This is the charger end of a robot's welded outer shell. Seen from inside, x runs right from the middle and heights are above the floor.

- Shell: 592 mm wide, corners of 36 mm radius. The side plates begin 36 mm behind the end face, and the roof's underside is at 274 mm. Floor clearance at least 30 mm.
- Stop button's cup: 74 mm inside, at (202, 226), welded on behind.
- Service cover: 90 × 165 mm, centred at (-193, 138), with M4 screws ±36 and ±73.5 mm from its centre. A few fingers must reach in.
- Charging pad: M4 at (±63, 186) and (0, 249). Its backing plate: M5 at (±67, 60).
- The pad's 8 mm lead enters near x = -62, centred 42 mm up, and is laid in from below.
- All screws are driven from outside.
- Wiped with alcohol. 60 a year.

One sheet can form the face and both corners, which keeps the weld seams on the flat sides, where they grind flush. 5052 aluminium at 3 mm rolls to the 36 mm corner radius without cracking and welds well.

The wall runs from 35 to 274 mm above the floor, and its ends stop where the side plates begin.

Threads in 3 mm sheet would be weak, and nobody can hold a nut inside. So the screw points are drilled for clinch nuts: 5.4 mm for M4 and 6.4 mm for M5.

The service opening is 56 × 124 mm. That passes a few fingers and leaves 13 mm between its corners and the nuts' bodies.

For the pad's lead I cut a notch in the lower edge, 52 mm wide and up to 48 mm above the floor. The lead lies in it without being threaded through, and can enter at a slant.

The part in OpenSCAD (millimetres):

```openscad
// Shell front.

$fn = 96;

WIDTH = 592;
CORNER_R = 36;
SKIRT_Z = 35;
LEDGE_Z = 279;
LEDGE_T = 5;
EAVES_Z = LEDGE_Z - LEDGE_T;
END_T = 3;
COVER_AT = [-193, 138];
COVER_SCREWS = [for (x = [-36, 36], y = [-73.5, 73.5]) [x, y]];
COVER_OPENING = [56, 124];
STOP_AT = [202, 226];
CUP_D = 74;
PAD_Z = 186;
PAD_SCREW_R = 63;
PAD_SCREWS = [[PAD_SCREW_R, PAD_Z], [0, PAD_Z + PAD_SCREW_R], [-PAD_SCREW_R, PAD_Z]];
PAD_PLATE_SCREWS = [[-67, 60], [67, 60]];
PAD_LEAD_D = 8;
PAD_LEAD_Z = 42;
PAD_NOTCH_W = 52;
WALL_NOTCH_Y = -62;
CLINCH_M4 = 5.4;  // shank
CLINCH_M5 = 6.4;
eps = 0.01;

module rounded_rectangle(size, r) {
    offset(r = r)
        square([size[0] - 2 * r, size[1] - 2 * r], center = true);
}

module lead_notch(x) {
    translate([x, SKIRT_Z])
        rounded_rectangle([PAD_NOTCH_W, 2 * (PAD_LEAD_Z + PAD_LEAD_D / 2 + 2 - SKIRT_Z)], 5);
}

module end_wall_openings() {
    translate(STOP_AT)
        circle(d = CUP_D);
    translate(COVER_AT) {
        rounded_rectangle(COVER_OPENING, 8);
        for (p = COVER_SCREWS)
            translate(p)
                circle(d = CLINCH_M4);
    }
    for (p = PAD_SCREWS)
        translate(p)
            circle(d = CLINCH_M4);
    for (p = PAD_PLATE_SCREWS)
        translate(p)
            circle(d = CLINCH_M5);
    lead_notch(WALL_NOTCH_Y);
}

module wall_profile() {
    intersection() {
        translate([0, 2 * CORNER_R])
            difference() {
                rounded_rectangle([WIDTH, 4 * CORNER_R], CORNER_R);
                rounded_rectangle([WIDTH - 2 * END_T, 4 * CORNER_R - 2 * END_T], CORNER_R - END_T);
            }
        translate([-WIDTH, 0])
            square([2 * WIDTH, CORNER_R]);
    }
}

module wall() {
    difference() {
        translate([0, EAVES_Z, 0])
            rotate([90, 0, 0])
                linear_extrude(height = EAVES_Z - SKIRT_Z)
                    wall_profile();
        translate([0, 0, -eps])
            linear_extrude(height = END_T + 2 * eps)
                end_wall_openings();
    }
}

wall();
```
